In the arm latch, a threaded stud pushes on a lug of the cast arm root. Your part connects the two and lets the stud swing as the latch opens.

The lug is 23 mm wide with a 9 mm slot in its middle and an 8 mm reamed bore across it. The stud enters the slot at right angles to the bore. It is a hexagon, 6 mm across flats, with an M4 end thread 6 mm long. The hexagon starts 4.2 mm from the bore's centre when set, and the stud is adjusted there by turning it.

The latch pushes with about 1 kN when the rotor is at full thrust. Nothing may stand out beyond the lug, because the latch lever closes over it. Wet chemicals reach the joint. Four per craft, 8,000 a year.

The part is a cross pin that turns in the lug and holds the stud in its middle. It is 23 mm long, flush with the lug, and 7.96 mm in diameter for 0.04 mm of play. Each end bears on 7 mm of lug, so 1 kN gives about 9 MPa on the casting. I turn it from stainless 304, which needs no coating that the joint would rub off.

An M4 thread runs right through, so the stud can be set either way. A flat 3.5 mm from the axis faces the hexagon. It leaves 0.7 mm, one turn of the thread, for adjustment. It is 7.4 mm wide, more than the hexagon's 6.9 mm corners, so the stud turns without catching.

The tapped hole makes the middle the weakest section. Each lug half carries 500 N, 8 mm from the middle, and the thread takes it up about 1 mm from the middle, so the bending moment is 500 N x 7 mm = 3.5 Nm. Beside the 4 mm hole the section modulus is only about 14 mm³, which gives 250 MPa. Annealed 304 yields at about 205 MPa and is too weak, so I use cold-drawn 304 bar with a yield strength of at least 500 MPa, twice the stress. The model's first line names this bar, and the order for it must too. A load test should prove it before release. Both ends have 0.4 mm chamfers to enter the bore.

The model, in CadQuery:

```python
"""Long pin, turned from cold-drawn stainless 304 bar with a yield strength of at least 500 MPa."""

import cadquery as cq

PIN_D = 8
PIN_PLAY = 0.04
PIN_FLAT, PIN_FLAT_W = 3.5, 7.4  # the flat for the stud: its distance from the axis, and its width along the pin
LONG_PIN = 23
PIN_R, PIN_CHAMFER = (PIN_D - PIN_PLAY) / 2, 0.4
LONG_PIN_HOLE = 4  # M4, tapped right through the pin

pin = (
    cq.Workplane("XY")
    .circle(PIN_R)
    .extrude(LONG_PIN / 2, both=True)
    .rotate((0, 0, 0), (0, 0, 1), 90)
    .edges("%CIRCLE")
    .chamfer(PIN_CHAMFER)
)

flat = cq.Workplane("XY", origin=(PIN_FLAT, 0, 0)).box(
    PIN_D - PIN_FLAT, 2 * PIN_D, PIN_FLAT_W, centered=(False, True, True)
)

cross_hole = (
    cq.Workplane("YZ", origin=(PIN_FLAT, 0, 0))
    .circle(LONG_PIN_HOLE / 2)
    .extrude(-(PIN_D + 2))
)

result = pin.cut(flat).cut(cross_hole)
```
